This shaft carries a servomotor's rotor and drives the machine. Positions are in mm behind the mounting face; minus is in front.
- -40 to 0: end 19 k6, key 6 x 6 x 32 centred at -20, 3.5 deep; M6 centre thread.
- 4.5 to 11.5: seal, 25 bore.
- 17 to 34: bearing, 25 bore, with a 25 x 1.2 circlip in front.
- 79.5 to 209.5: rotor sheets, bore 29.94 to 30.00, on a key 5 wide, 3 high and 129 long, its top 16 from the axis. A 4 mm plate lies at each end, then at the rear a 1 mm shim and a 30 x 1.5 circlip.
- 236 to 248: bearing, 17 bore.
- 254 to 286.5: spacer, resolver rotor and M10 x 1 nut, 10 bore.
- 800 N across at -20, 300 N along, 31 N m, 3000 rpm.
- Air gap round the rotor: 0.5.
- 4,000 a year.

Everything has to slide on from one end or the other, so the shaft is thickest near the middle and steps down both ways. A 35 mm shoulder stops the rotor's front plate. In front of it a 32 mm neck backs the front bearing, and a 22 mm neck backs the rear one.

C45 is enough. At the front bearing the pull bends the shaft with 800 N x 45.5 mm = 36 N m, or 24 MPa in 25 mm. The peak torque gives about 26 MPa at the keyway of the 19 mm end. Between the bearings the shaft bows by about 0.01 mm, little against 0.5 mm of air.

The rotor seat is 30.03 mm, so even the widest sheet is tight and torque reversals find no play. The key's groove has its floor 13 mm from the axis.

The shaft is turned between centres, then both keyways are milled. The seal's track is hardened, and the seats are ground last so that they run true to each other.

The model, in CadQuery:

```python
"""Shaft."""

import math
import cadquery as cq

LEAD_IN = 0.5  # radial depth of the chamfers behind the rotor seat and the rear bearing's seat
FRONT_BEARING, FRONT_BEARING_Z = (25, 62, 17, 36.6), 17  # 6305, fixed
REAR_BEARING, REAR_BEARING_Z = (17, 40, 12, 24.4), 236  # 6203, sliding
JOURNAL_FIT = 0.01
SHAFT_CLIP_GROOVE = 23.9
SHAFT_CLIP_SLOT = 1.3
ROTOR_CLIP_GROOVE = 28.6
ROTOR_CLIP_SLOT = 1.6
FRONT_BEARING_END = FRONT_BEARING_Z + FRONT_BEARING[2]
WAVE_Z = REAR_BEARING_Z + REAR_BEARING[2]
SHEET_T, SHEETS, STACK_FRONT = 0.5, 260, 79.5
STACK_L = SHEETS * SHEET_T
STACK_REAR = STACK_FRONT + STACK_L
CORE_SEAT = 30
CORE_FIT = 0.03
GROOVE_W = 5
GROOVE_FLOOR = 13
END_PLATE_T = 4
ROTOR_SHIM = (CORE_SEAT + 0.1, 42, 1)  # DIN 988; the sheets are counted to 130 +-0.5, and the shim is chosen from 0.5 to 1.5 to fill the rest
END_D, END_L = 19, 40
KEY_W, KEY_L, KEY_DEPTH, KEY_Z = 6, 32, 3.5, -20
KEYWAY_W = KEY_W - 0.02  # P9
CENTRE_M, CENTRE_DEPTH, CENTRE_CONE = 6, 16, 9.6
SHOULDER_D, SHOULDER_L, FRONT_NECK_D, REAR_NECK_D, RESOLVER_NECK_D = 35, 6, 32, 22, 14
SPACER_Z = 254
SHAFT_END = 288
RESOLVER_BORE = 10


def tan(degrees):
    return math.tan(math.radians(degrees))


def turned(points):
    """A solid of revolution about z, from (radius, z) corners."""
    return cq.Workplane("XZ").polyline(points).close().revolve(360, (0, 0, 0), (0, 1, 0))


def ring(bore, outside, length, z):
    return cq.Workplane("XY", origin=(0, 0, z)).circle(outside / 2).circle(bore / 2).extrude(length)


def on_top(height, z):
    """An upright place over the axis, for pieces drawn along the shaft."""
    return cq.Workplane("ZX", origin=(0, height, z))


SEAT_FRONT, ROTOR_CLIP_Z = STACK_FRONT - END_PLATE_T, STACK_REAR + END_PLATE_T + ROTOR_SHIM[2]
SEAT_END, GROOVE_Z = ROTOR_CLIP_Z + 5.5, STACK_FRONT - 1
END_R, FRONT_JOURNAL_R, REAR_JOURNAL_R = ((d + JOURNAL_FIT) / 2 for d in (END_D, FRONT_BEARING[0], REAR_BEARING[0]))
CORE_SEAT_R, RESOLVER_PIN_R = (CORE_SEAT + CORE_FIT) / 2, (RESOLVER_BORE - 0.02) / 2
SHAFT_FRONT = [(END_R - 0.8, -END_L), (END_R, 0.8 - END_L), (END_R, 0), (FRONT_JOURNAL_R - 1, 0), (FRONT_JOURNAL_R, 2.5), (FRONT_JOURNAL_R, FRONT_BEARING_END), (FRONT_NECK_D / 2 - 0.3, FRONT_BEARING_END),
               (FRONT_NECK_D / 2, FRONT_BEARING_END + 0.3), (FRONT_NECK_D / 2, SEAT_FRONT - SHOULDER_L - (SHOULDER_D - FRONT_NECK_D) / 2), (SHOULDER_D / 2, SEAT_FRONT - SHOULDER_L)]
SHAFT_REAR = [(RESOLVER_PIN_R - 0.6, SHAFT_END), (RESOLVER_PIN_R, SHAFT_END - 0.6), (RESOLVER_PIN_R, SPACER_Z), (RESOLVER_NECK_D / 2, SPACER_Z), (RESOLVER_NECK_D / 2, WAVE_Z + 2),
              (REAR_JOURNAL_R - LEAD_IN, WAVE_Z + 2), (REAR_JOURNAL_R, WAVE_Z + 1), (REAR_JOURNAL_R, REAR_BEARING_Z), (REAR_NECK_D / 2, REAR_BEARING_Z), (REAR_NECK_D / 2, SEAT_END),
              (CORE_SEAT_R - LEAD_IN, SEAT_END), (CORE_SEAT_R, SEAT_END - 1.5), (CORE_SEAT_R, SEAT_FRONT), (SHOULDER_D / 2, SEAT_FRONT)]
CENTRE_HOLE = [(CENTRE_CONE / 2, -END_L), (CENTRE_M / 2, (CENTRE_CONE - CENTRE_M) / 2 / tan(30) - END_L), (CENTRE_M / 2, CENTRE_DEPTH - END_L)]
REAR_CENTRE_D = 4  # for the tailstock

shaft = turned([(0, CENTRE_DEPTH - END_L), *CENTRE_HOLE[::-1], *SHAFT_FRONT, *SHAFT_REAR[::-1], (REAR_CENTRE_D / 2, SHAFT_END), (0, SHAFT_END - REAR_CENTRE_D / 2 / tan(30))])
shaft = shaft.cut(ring(SHAFT_CLIP_GROOVE, SHOULDER_D, SHAFT_CLIP_SLOT, FRONT_BEARING_Z - SHAFT_CLIP_SLOT))
shaft = shaft.cut(on_top(END_D / 2 - KEY_DEPTH, KEY_Z).slot2D(KEY_L, KEYWAY_W).extrude(KEY_W))
shaft = shaft.cut(ring(ROTOR_CLIP_GROOVE, SHOULDER_D, ROTOR_CLIP_SLOT, ROTOR_CLIP_Z))
shaft = shaft.cut(on_top(GROOVE_FLOOR, (GROOVE_Z + SEAT_END) / 2).slot2D(SEAT_END - GROOVE_Z + GROOVE_W, GROOVE_W).extrude(GROOVE_W))

result = shaft
```
